A wheel's fixed axle lies in a notch, and this piece clamps it there from below by its flat, so that neither motor nor brake can turn it. The flat is 12 mm wide and 15.2 mm long along the axle; taking its middle as datum, two M6 screws pass at 17 mm to either side and enter the carrier 6.5 mm higher up, each tightened to 10 N m. The floor plate's opening leaves 62 mm to each side, floor water and dust reach the joint, and 600 pieces are needed a year.

At 10 N m an M6 screw pulls with about 10 / (0.2 × 0.006) = 8.3 kN. The cap touches only the axle, so it bends like a short beam between its screws.

With the force spread evenly over the flat, the moment in the middle is 8.3 kN × 14 mm = 117 N m. A section 14 wide and 12 thick has 336 mm³, which gives about 347 MPa. S355 just bears that at its yield of 355 MPa; 6061 aluminium, at about 275, would not. If the force gathers at the flat's edges, the stress falls to about 273 MPa.

The width of 14 mm leaves 0.6 mm to each shoulder of the flat. The length of 54 mm leaves 10 mm beyond each hole's centre. It is a plain plate with two 6.6 mm holes, so it is laser-cut, drilled, tumbled and zinc plated.

CAD program (FreeCAD, mm):

```python
"""Axle cap. x runs along the axle; the middle of the axle's flat lies on the top face, at z = 12."""

import FreeCAD as App
import Part
from FreeCAD import Vector

WHEEL_X = 142
BRAKE_BACK = 38
SLIDE_X = 182
SLIDE = (26, 196, 55)
WEB = SLIDE_X + SLIDE[0] / 2 - WHEEL_X - BRAKE_BACK  # the carrier's thickness along the axle, where it takes the flats
CAP_T = 12
CAP_SCREW_Y = 17
CLEAR = {3: 3.4, 4: 4.5, 5: 5.5, 6: 6.6, 8: 9}
SIDES = (1, -1)


def rounded(z, width, depth, r, height):
    box = Part.makeBox(width, depth, height, Vector(-width / 2, -depth / 2, z))
    upright = [e for e in box.Edges if abs(e.BoundBox.ZLength - height) < 1e-3]
    return box.makeFillet(r, upright)


def through(shape, places, d, reach=6):
    """Holes through a wall that lies within reach of their places."""
    holes = [Part.makeCylinder(d / 2, 2 * reach, p - Vector(0, 0, reach)) for p in places]
    return shape.cut(holes)


CAP_HOLES = [Vector(0, s * CAP_SCREW_Y, 0) for s in SIDES]

cap = rounded(0, WEB - 1, 2 * CAP_SCREW_Y + 20, 4, CAP_T)
cap = through(cap, CAP_HOLES, CLEAR[6], CAP_T)

result = cap
Part.show(result)
```
